Job: close the underside of a drone's motor pod and carry a folding leg. Datum: centre of the pod's lower rim, z up into the pod, y toward the boom; mm.

The pod is 37.5 across, with four M2 threads on a 15.3 radius at 45°. Inside, the bosses round those threads leave a free circle of 25.6.

The leg's hinge block, 6 wide, bolts on from below, with M2.5 threads at y −0.3 and 9.2. The leg's two cheeks swing up beside it and must stop at x ±4.5, y −5, at a height that we can set by 0.3 either way.

A landing puts 60 N across the foot, 202 below this part; that pulls 2.2 kN on each hinge-block screw. Rain that enters the pod must leave. The hinge block's screws are put in before the pod is closed. 800 a year.

A round cover with a thick middle suits turning, in 6061, with the holes drilled in a jig afterwards.

The rim is 2 mm thick. A boss 25.4 across adds 1.5 mm in the middle, and centres the plate between the pod's bosses with 0.1 to spare all round. The thickness is needed under the M2.5 heads: their countersinks are 1.35 deep, which leaves 2.15 mm here but only 0.65 in a flat 2 mm plate. The pull then shears 2,200 / (π × 2.9 × 2.15) = 112 MPa, which 6061-T6 bears.

Two M3 threads run through the boss at x ±4.5, y −5. Set screws in them are the leg's stops, adjusted on the bench from above. Four countersunk M2 holes hold the plate, flush below. Four 2 mm drains, at x ±14.5 and y ±14.5, lie outside the boss, in the pod's lowest floor. The pod's four bosses reach down to the rim and part that floor into four troughs, so each trough has its own drain. With a single drain, rain would stand about 1 mm deep in the other three, for the 0.1 gap round the boss only lets it seep. Anodising protects the visible face.

The part in build123d (millimetres):

```python
"""Pod plate. Closes the pod and carries the leg."""

import math
from build123d import *

LEAD_IN = 0.4
POD_D = 37.5
LOBE_CIRCLE_R = 15.3
PLATE_T, PLATE_BOSS_D, PLATE_BOSS_H, DRAIN_R = 2, 25.4, 1.5, 14.5  # a drain for each trough between the pod's bosses
STOP_SCREW = (4.5, -5)
BLOCK_SCREWS = (-0.3, 9.2)
CLEAR = {2: 2.4, 2.5: 2.9, 3: 3.4}
CSK = 2.24  # head of ISO 10642, in diameters
DOWN = (Align.CENTER, Align.CENTER, Align.MAX)
CUT = Mode.SUBTRACT


def outline(points, plane=Plane.XY):
    """A closed outline; a third number rounds that corner."""
    with BuildSketch(plane) as sketch:
        Polygon(*[p[:2] for p in points], align=None)
        for p in points:
            if len(p) > 2:
                fillet(sketch.vertices().sort_by_distance((p[0], p[1], 0))[0], p[2])
    return sketch.sketch


def both(x, *rest):
    return [(x, *rest), (-x, *rest)]


def four(x, y, *rest):
    return [(sx * x, sy * y, *rest) for sx in (1, -1) for sy in (1, -1)]


def facing(point, way):
    """A place whose z axis points along way."""
    return Location(point) * {"+z": Rot(), "-z": Rot(180, 0, 0), "+x": Rot(0, 90, 0), "-x": Rot(0, -90, 0), "+y": Rot(-90, 0, 0), "-y": Rot(90, 0, 0)}[way]


def turned(profile):
    """Revolves radius, height pairs about z."""
    revolve(outline(profile, Plane.XZ), Axis.Z)


def drill(d, depth):
    """A hole down from each current place."""
    Cylinder(d / 2, depth, align=DOWN, mode=CUT)


def countersink(d, top):
    """A 90 degree cone from diameter top down to d."""
    Cone(d / 2, top / 2, (top - d) / 2, align=DOWN, mode=CUT)


def sunk(d, depth):
    """A clearance hole for a countersunk screw."""
    drill(CLEAR[d], depth)
    countersink(CLEAR[d], CSK * d)


def lobe_places():
    return four(*[LOBE_CIRCLE_R * math.cos(math.radians(45))] * 2)


r, boss = POD_D / 2, PLATE_BOSS_D / 2
with BuildPart() as plate:
    turned([(0, -PLATE_T), (r - 0.6, -PLATE_T), (r, 0.6 - PLATE_T), (r, 0), (boss, 0), (boss, PLATE_BOSS_H - LEAD_IN), (boss - LEAD_IN, PLATE_BOSS_H), (0, PLATE_BOSS_H)])
    with Locations(*[facing((x, y, -PLATE_T), "-z") for x, y in lobe_places()]):
        sunk(2, PLATE_T)
    with Locations(*[(0, y, PLATE_BOSS_H) for y in BLOCK_SCREWS]):
        sunk(2.5, 5)
    with Locations(*both(*STOP_SCREW, PLATE_BOSS_H)):
        drill(3, 5)
    with Locations((0, 0, PLATE_BOSS_H)):
        with PolarLocations(DRAIN_R, 4):
            drill(2, 5)

result = plate.part
```
